- Forms the left wall of a crimping chamber and runs beside the ends of both rolls at the nip.
- Datum: nip centre for y and z, outlet toward -y; the wall's inner face for thickness.
- Lower blade: 20.1 mm wide, between this plate and its partner. Two M8 x 60 screws join all three at (y, z) = (-124, -16) and (-82, -19). Dowels of 6 mm stand out of the blade at (-103, -17) and (-58, -15).
- Rolls: 120 mm in diameter, 20 mm wide, centred between the plates.
- A 24 mm bronze disc seals the nip's side at y -4. It must come out through this plate; its holder has two M4 screws 19 mm either side.
- Room: bearing housings 28 mm outward; shaft seals above z 31 and below z -31.
- Load: up to 3 kN outward from the packed tow, estimated high for strength.
- Wet, abrasive; 40 a year.

The tow rubs along this wall and the rolls pass it at 0.05 mm, so it must be hard, flat and stiff. I mill it from 420 steel, induction harden it and grind it.

It is 25 mm thick, which leaves 3 mm to the housings and lets the M8 heads sink 8.5 mm with 16.5 mm under them. The tow pushes at about z 0, 28 mm above the plate's lower edge, and the middle of its push lies by the screw at y -82, which is only 9 mm above that edge. The plate tips about the edge, so at worst this screw alone takes 3 x 28 / 9 = 9.3 kN. An M8 of class A2-70 yields at 16 kN, so it holds. In height it runs from -28 to +22 mm, clear of the shaft seals.

The plate reaches from the outlet at y -140 to 28 mm before the nip, so the tow is already between walls when the rolls grip it. The inner edge there has a 4 mm radius to take the band in without snagging.

A plain 24 mm bore lets the disc slide through. One dowel hole is a slot pointing at the other, so a spare plate fits without reaming.

The model, in CadQuery:

```python
"""Left side plate."""

import math

import cadquery as cq

PITCH = {3: 0.5, 4: 0.7, 5: 0.8, 6: 1, 8: 1.25, 10: 1.5, 12: 1.75}  # ISO 261 coarse
CORE = {3: 2.5, 4: 3.3, 5: 4.2, 6: 5, 8: 6.8, 10: 8.5, 12: 10.2}
CLEAR = {4: 4.5, 5: 5.5, 6: 6.6, 8: 9, 10: 11}  # ISO 273 medium
SINK_D = {4: 8, 5: 9, 6: 11, 8: 14.5, 10: 17.5}
SINK = {4: 4.5, 5: 5.5, 6: 6.5, 8: 8.5, 10: 11}
POINT = 0.3  # a drill's point, in diameters
SLIP = 0.02
PLATE_DOWEL_D = 6
PLATE_DOWEL_DEPTH = 11
DOWEL_SLOT = 1  # of two blind dowel holes one is a slot, this much longer than wide
FRONT = -140
PLATE_T, PLATE_Z, PLATE_BACK, PLATE_LEAD = 25, (-28, 22), 28, 4
PLATE_SCREWS = ((-124, -16), (-82, -19))
PLATE_DOWELS = ((-103, -17), (-58, -15))
CHEEK_Y = -4
CHEEK_D = 24
HOLDER_SCREW_Y = 19
HOLDER_TAPPED = 7
SIDES = (-1, 1)


def tap(d, depth):
    """Blind thread along +x from the origin, drilled three pitches deeper."""
    core, drilled = CORE[d], depth + 3 * PITCH[d]
    return (
        cq.Workplane("XY")
        .polyline([
            (0, 0),
            (0, d / 2),
            (depth, d / 2),
            (depth, core / 2),
            (drilled, core / 2),
            (drilled + POINT * core, 0),
        ])
        .close()
        .revolve(360, (0, 0, 0), (1, 0, 0))
    )


def dowel_pair(places, d, depth):
    """A slot and a hole for two dowels that stand in another piece; the slot points at the hole, and takes up the error of their distance."""
    slot, hole = places
    angle = math.degrees(math.atan2(hole[1] - slot[1], hole[0] - slot[0]))
    slot_cut = (
        cq.Workplane("YZ")
        .center(*slot)
        .slot2D(DOWEL_SLOT + d + SLIP, d + SLIP, angle)
        .extrude(-depth)
    )
    hole_cut = (
        cq.Workplane("XY")
        .polyline([(0, 0), (0, d / 2), (-depth, d / 2), (-depth - POINT * d, 0)])
        .close()
        .revolve(360, (0, 0, 0), (1, 0, 0))
        .translate((0, *hole))
    )
    return slot_cut, hole_cut


# The inner face is at x = 0
plate = (
    cq.Workplane("XY")
    .box(PLATE_T, PLATE_BACK - FRONT, PLATE_Z[1] - PLATE_Z[0], centered=False)
    .translate((-PLATE_T, FRONT, PLATE_Z[0]))
    .edges("|Z and >X and >Y")
    .fillet(PLATE_LEAD)
)

plate = (
    plate.copyWorkplane(cq.Workplane("YZ"))
    .pushPoints([(CHEEK_Y, 0)])
    .hole(CHEEK_D)
)

for end in SIDES:
    plate = plate.cut(
        tap(4, HOLDER_TAPPED).translate((-PLATE_T, CHEEK_Y + end * HOLDER_SCREW_Y, 0))
    )

for dowel in dowel_pair(PLATE_DOWELS, PLATE_DOWEL_D, PLATE_DOWEL_DEPTH):
    plate = plate.cut(dowel)

result = (
    plate.copyWorkplane(cq.Workplane("ZY", origin=(-PLATE_T, 0, 0)))
    .pushPoints([(z, y) for y, z in PLATE_SCREWS])
    .cboreHole(CLEAR[8], SINK_D[8], SINK[8])
)
```
